The forearm of a palletizing robot links a roll reducer to the wrist; 1,200 are needed a year. Lengths run forward from the reducer's face.

- Rear: a 120 mm pilot bore, 5 mm deep, and twelve M8 threads on a 150 mm circle.
- Front: the wrist's face is at 594 mm. It is 124 mm across, with a 55 mm bore, an 8 mm dowel hole at the bottom and twelve M6 threads on a 106 mm circle, in four groups of three between top, bottom and sides.
- A 32 mm shaft turns along the axis. Its 32 x 45 x 7 lip seal sits at the front.
- The saddles of two conduit holders stand 70 mm above the axis, at 60 and 404 mm, each on two M5 screws 54 mm apart along the axis. Three cable clips sit 90 mm from the axis, at 8 mm, each on one M5 screw; they lie 60, 140 and 222 degrees from the top, counted down the right side.
- Load: 690 N up to 589 mm beyond the front face, 200 N of wrist at 170 mm, both doubled in moves; 900 N m of twist.
- Low weight matters.

Bending and twist call for a closed tube, and the shaft needs its middle free. I cast it in A356 in sand, on one core, then turn both ends and drill in a jig.

The tube is 130 mm outside with an 8 mm wall. On the 150 mm circle, the M8 heads reach in to 137 mm, so this is nearly the largest tube that clears them. The rear flange is 180 mm across, and its rim seats the cable clips.

Toward the front, the tube narrows to 88 mm to let the M6 screws in behind their flange. The weakest section, 92 mm outside and 74 inside, takes about 500 N m: 11 MPa, or 22 in moves. Four ribs stiffen this taper, in line with the gaps between the screw groups.

Spigots of 119.97 and 54.97 mm centre the ends. The front one also holds the lip seal in a 45 mm bore. Two cast pads carry the conduit holders.

The part in FreeCAD (millimetres):

```python
"""Forearm. x runs forward along its axis and z up; the reducer's face is at x = 256."""

import math

import FreeCAD as App
import Part
from FreeCAD import Vector

X, Z = Vector(1, 0, 0), Vector(0, 0, 1)
PITCH = {5: 0.8}
CLEARANCE = {6: 6.6, 8: 9}  # ISO 273
LEAD_IN = 0.5
SLIP = 0.03


def polar(x, pcd, angles):
    return [Vector(x, pcd / 2 * math.cos(math.radians(a)), pcd / 2 * math.sin(math.radians(a))) for a in angles]


def circle(x, pcd, count, first=0.5):
    """Evenly spaced points; first is in pitches."""
    return polar(x, pcd, [360 * (k + first) / count for k in range(count)])


def tapped(points, out, size, length, grip, through=0):
    """Holes as (at, along, diameter, depth): the thread, and the core drilled below it."""
    thread = through or math.ceil(length - grip + 2 * PITCH[size])
    depth = through or math.ceil(thread + 3 * PITCH[size])
    holes = [(p, -out, size, thread) for p in points]
    if depth > thread:
        holes += [(p, -out, size - PITCH[size], depth) for p in points]
    return holes


def cleared(points, out, size, grip):
    return [(p + out * grip, -out, CLEARANCE[size], grip) for p in points]


def steps(start, *lands):
    """The line (diameter, z) of a stepped shaft or bore; each land is (diameter, where it ends)."""
    line = []
    for d, end in lands:
        line, start = line + [(d, start), (d, end)], end
    return line


ROOT_X = 256
CLIP_FOOT = 2
TUBE_D, NOSE_X, NECK_BORE = 130, 850, 55
FOREARM_LINE = steps(252, (120 - SLIP, 256), (180, 272)) + [(TUBE_D, 272), (TUBE_D, 690), (118, 725), (92, 785), (88, 820), (88, 828)] + steps(828, (124, NOSE_X), (NECK_BORE - SLIP, 856))
FOREARM_BORE = [(104, 252), (104, 280), (114, 300), (114, 688), (102, 722), (74, 785), (66, 824), (36, 838), (36, 849)] + steps(849, (45, 856))
NOSE_RIB, RIB_HALF = [(700, 40), (700, 62), (806, 60), (816, 40)], 9  # x, height
SADDLES_AT = [Vector(x, 0, 70) for x in (316, 660)]
SADDLE = (64, 84, 10)
FOREARM_CLIPS_OUT = [App.Rotation(X, around).multVec(Z) for around in (222, 140, 60)]
NOSE_DOWEL = Vector(NOSE_X, 0, -53)

FOREARM_HOLES = cleared(circle(ROOT_X, 150, 12), X, 8, 16)
FOREARM_HOLES += cleared(polar(NOSE_X, 106, [a + b for a in range(45, 360, 90) for b in (-20, 0, 20)]), -X, 6, 22)
FOREARM_HOLES += tapped([s + X * u for s in SADDLES_AT for u in (-27, 27)], Z, 5, 25, SADDLE[2] + 6, 20)
for clip_out in FOREARM_CLIPS_OUT:
    FOREARM_HOLES += tapped([X * 264 + clip_out * 90], clip_out, 5, 10, CLIP_FOOT)
FOREARM_HOLES.append((NOSE_DOWEL, -X, 8, 12))


def chamfered(outer, bore):
    """The outer line and the bore line with a lead-in on each square outside corner."""
    loop = [Vector(d / 2, z, 0) for d, z in outer + bore[::-1]]
    lines = [], []
    for k, p in enumerate(loop):
        a, b = p - loop[k - 1], loop[(k + 1) % len(loop)] - p
        size = min(LEAD_IN, a.Length / 2.5, b.Length / 2.5)
        a.normalize()
        b.normalize()
        square = size > 0.15 and a.cross(b).z > 0.99
        corner = [p - a * size, p + b * size] if square else [p]
        lines[k >= len(outer)].extend((2 * q.x, q.y) for q in corner)
    return lines[0], lines[1][::-1]


def turned(line):
    """A body of revolution about x, from a line of (diameter, x)."""
    points = [Vector(x, d / 2, 0) for d, x in line]
    points += [Vector(line[-1][1], 0, 0), Vector(line[0][1], 0, 0)]
    section = Part.Face(Part.makePolygon(points + points[:1]))
    # the seam lies between the ribs
    return section.revolve(Vector(0, 0, 0), X, 360).rotated(Vector(0, 0, 0), X, 45)


def outline(points, radius, z, inset=0):
    """A convex polygon with rounded corners at height z, moved inwards by inset."""
    turning = sum(a[0] * b[1] - a[1] * b[0] for a, b in zip(points, points[1:] + points[:1]))
    corners = [Vector(x, y, z) for x, y in (points if turning > 0 else points[::-1])]
    arcs = []
    for k, p in enumerate(corners):
        a = Z.cross(p - corners[k - 1]).normalize()
        b = Z.cross(corners[(k + 1) % len(corners)] - p).normalize()
        centre = p + (a + b) * (radius / (1 + a.dot(b)))
        middle = (a + b).normalize()
        r = radius - inset
        arcs.append((centre - a * r, centre - middle * r, centre - b * r))
    edges = []
    for k, arc in enumerate(arcs):
        edges.append(Part.Arc(*arc).toShape())
        edges.append(Part.LineSegment(arc[2], arcs[(k + 1) % len(arcs)][0]).toShape())
    return Part.Wire(edges)


def oblong(width, height, x=0, y=0):
    return [(x + u * width / 2, y + v * height / 2) for u, v in ((-1, -1), (1, -1), (1, 1), (-1, 1))]


def tapered(points, radius, z, height, taper):
    """A rounded polygon drawn out from z, up or down, with draft."""
    inset = abs(height) * math.tan(math.radians(taper))
    return Part.makeLoft([outline(points, radius, z), outline(points, radius, z + height, inset)], True, True)


def drill(body, holes):
    """Cuts holes; threads are plain, at their major diameter."""
    # each tool starts 1 mm outside the face
    return body.cut([Part.makeCylinder(d / 2, depth + 1, at - along, along) for at, along, d, depth in holes])


def forearm_features():
    """Four ribs along the nose, and two pads for the conduit."""
    features = []
    low, high = NOSE_RIB[0][1], NOSE_RIB[1][1]
    start, end = NOSE_RIB[0][0], NOSE_RIB[-1][0]
    for way in (1, -1):
        features.append(tapered(oblong(end - start, 2 * RIB_HALF + 4, (start + end) / 2), 8, way * (low - 8), way * (high - low + 7), 6))
        for side in (1, -1):
            features.append(tapered([(x, side * y) for x, y in NOSE_RIB], 3, 0, way * RIB_HALF, 8))
    for pad in SADDLES_AT:
        features.append(tapered(oblong(SADDLE[0] + 8, 24, pad.x), 8, pad.z - 12, 12, 6))
    return features


outer, bore = chamfered(FOREARM_LINE, FOREARM_BORE)
part = turned(outer).fuse(forearm_features()).removeSplitter()
part = part.cut(turned(bore))
part = drill(part, FOREARM_HOLES)

result = part.removeSplitter()
Part.show(result)
```
